Where a motor's power socket stands on its housing, coolant must be kept from the opening its wires pass through. Centred on that opening, which is 32 × 12 mm with 3.5 mm corners, the socket's foot has a recess 38.8 × 18.8 mm with 6 mm corners, 1.55 mm deep; round the recess the foot stands hard on the flat seat. The seal to be designed lies in the recess and must leave the opening free. The place sees oil and coolant, and about 105 °C. Supply 20,000 a year.

Because the foot stands hard on its seat, the recess alone sets the squeeze, however tight the screws are. A 2 mm sheet in 1.55 mm is squeezed by 22%.

The outline is 38 × 18 mm with 6 mm corners, 0.4 mm short of the recess on every side. Solid rubber keeps its volume, so it needs this room to spread; the rest bulges slightly into the opening. The hole matches the opening, 32 × 12 mm, which leaves a sealing band 3 mm wide along the sides.

FKM stands the oil and the heat. The shape is flat, so it is cut from sheet on a steel-rule die.

The model, in build123d:

```python
"""Power gasket."""

import math
from build123d import *

GASKET_T = 2
POWER_WINDOW = (32, 12)
POWER_WINDOW_R = 3.5
POWER_SEAL = (38, 18)


def rounded(corners):
    """A sketch from corners (x, y, radius)."""
    with BuildSketch() as outline:
        Polygon(*[corner[:2] for corner in corners], align=None)
        for radius in sorted({r for _, _, r in corners if r}):
            spots = [(x, y) for x, y, r in corners if r == radius]
            fillet([v for v in outline.vertices() if any(math.dist((v.X, v.Y), s) < 1e-4 for s in spots)], radius)
    return outline.sketch


def block(x0, y0, x1, y1, radius, inner=None):
    """Corners of a rounded rectangle; the first corner may have a radius of its own."""
    corners = [(x0, y0, inner or radius), (x1, y0, radius), (x1, y1, radius), (x0, y1, radius)]
    return corners if (x1 - x0) * (y1 - y0) > 0 else corners[::-1]


def centred(size, radius):
    return block(-size[0] / 2, -size[1] / 2, size[0] / 2, size[1] / 2, radius)


def gasket(thickness, outline, opening, holes=(), hole_d=0):
    with BuildPart() as sheet:
        with BuildSketch():
            add(rounded(outline))
            add(rounded(opening), mode=Mode.SUBTRACT)
            for centre in holes:
                with Locations(centre):
                    Circle(hole_d / 2, mode=Mode.SUBTRACT)
        extrude(amount=thickness)
    return sheet.part


POWER_GASKET = (centred(POWER_SEAL, 6), centred(POWER_WINDOW, POWER_WINDOW_R))

result = gasket(GASKET_T, *POWER_GASKET)
```
